- One of three legs of a 12 t vehicle stand, leaning 31.3° from upright.
- Datum: axis of the M12 top bolt; distances run down the leg or square to it.
- Top: straddles a lug 25.4 mm wide, which reaches 12.8 mm outward of the bolt line.
- A second M12 bolt, 300 mm down, holds a brace that enters from the inboard side. Brace and spacers together are 25.14 mm wide; the brace's end reaches 19.1 mm outward of the bolt line.
- Bottom: joined for life to a flat, level disc, 68 mm across, whose top is 316.65 mm vertically below the datum.
- Loads: floor 39.3 kN up; brace 30.8 kN inward; top bolt 51 kN.
- Wet, salty floors; carried by one person, so weight counts.
- Volume: 9,000 a year.

Lug and brace both have to enter from inboard, so the leg is a channel with its open side that way. It is S355, 4.76 mm thick, formed in a progressive die, which 9,000 a year pays for. The inside bend radius of 9 mm is nearly twice the thickness, so the steel bends without cracking.

The channel is 35.4 mm wide outside and 25.9 mm inside, which takes the lug and the brace's spacers with little play. Its 47 mm depth clears the brace's end by 2 mm. The holes are drilled after forming, in line through both flanges.

The flanges end on a 31.3° slant that sits flat on the disc. The back's end stays square, so its outer corner stands 2.5 mm off the disc, and weld fills the gap.

The top bolt presses on the flanges with 51,300/(2 × 4.76 × 12) = 449 MPa. That is above yield, so these holes may bed in a little, and more under overload.

The model, in FreeCAD:

```python
"""Leg. A channel along x from the top bolt, its back toward +y, thickened from its inside faces."""

from math import cos, radians, sin, tan
import FreeCAD as App
import Part
from FreeCAD import Vector

PLATE = 4.76
BOLT_HOLE = 12.4
FOOT_T = 6.35
PIVOT_Z = 323
SPLAY = 31.3
LEG_W, LEG_EDGE, LEG_BACK, LEG_TOP, LEG_HOLES, LEG_CORNER, BEND_R = 35.4, 21, 26, 17, 300, 8, 9
LEG_L = (PIVOT_Z - FOOT_T) / cos(radians(SPLAY))
LEG_SLANT = tan(radians(SPLAY))

back = LEG_BACK - PLATE
back_end = LEG_L + back * LEG_SLANT
inside_z = LEG_W / 2 - PLATE

# Centre line of the bend, which is also where the flat side and back stop
bend_y = back - BEND_R
bend_z = inside_z - BEND_R
bend_end = LEG_L + bend_y * LEG_SLANT

# Flat side, with its lower top corner rounded
diagonal = LEG_CORNER * sin(radians(45))
p1 = Vector(-LEG_TOP, -LEG_EDGE + LEG_CORNER, inside_z)
p2 = Vector(-LEG_TOP, bend_y, inside_z)
p3 = Vector(bend_end, bend_y, inside_z)
p4 = Vector(LEG_L - LEG_EDGE * LEG_SLANT, -LEG_EDGE, inside_z)
p5 = Vector(-LEG_TOP + LEG_CORNER, -LEG_EDGE, inside_z)
corner = Vector(-LEG_TOP + LEG_CORNER - diagonal, -LEG_EDGE + LEG_CORNER - diagonal, inside_z)
outline = Part.Wire([
    Part.LineSegment(p1, p2).toShape(),
    Part.LineSegment(p2, p3).toShape(),
    Part.LineSegment(p3, p4).toShape(),
    Part.LineSegment(p4, p5).toShape(),
    Part.Arc(p5, corner, p1).toShape(),
])
side = Part.Face(outline).extrude(Vector(0, 0, PLATE))


def bend_point(radius, angle):
    """Point of the bend's section at the top end, angle from +z toward +y."""
    a = radians(angle)
    return Vector(-LEG_TOP, bend_y + radius * sin(a), bend_z + radius * cos(a))


def end_curve(radius):
    """Curve of the bend's lower end at a radius; the end runs square to the plate."""
    centre = Vector(bend_end, bend_y, bend_z)
    major = centre + Vector(BEND_R * LEG_SLANT, radius, 0)
    minor = centre + Vector(0, 0, radius)
    return Part.Ellipse(major, minor, centre).toShape(radians(-10), radians(100))


# Bend, made too long and then trimmed to its twisted end
outer_r = BEND_R + PLATE
section = Part.Wire([
    Part.Arc(bend_point(BEND_R, 0), bend_point(BEND_R, 45), bend_point(BEND_R, 90)).toShape(),
    Part.LineSegment(bend_point(BEND_R, 90), bend_point(outer_r, 90)).toShape(),
    Part.Arc(bend_point(outer_r, 90), bend_point(outer_r, 45), bend_point(outer_r, 0)).toShape(),
    Part.LineSegment(bend_point(outer_r, 0), bend_point(BEND_R, 0)).toShape(),
])
bend = Part.Face(section).extrude(Vector(back_end + LEG_TOP + 10, 0, 0))
end_face = Part.makeRuledSurface(end_curve(BEND_R - 1), end_curve(outer_r + 1))
bend = bend.cut(end_face.extrude(Vector(40, 0, 0)))

back_plate = Part.makeBox(
    back_end + LEG_TOP, PLATE, 2 * bend_z, Vector(-LEG_TOP, back, -bend_z)
)

walls = [side, bend]
walls += [wall.mirror(Vector(0, 0, 0), Vector(0, 0, 1)) for wall in walls]
holes = [
    Part.makeCylinder(BOLT_HOLE / 2, 2 * LEG_W, Vector(x, 0, -LEG_W))
    for x in (0, LEG_HOLES)
]
part = back_plate.multiFuse(walls).removeSplitter().cut(holes)

result = part
Part.show(result)
```
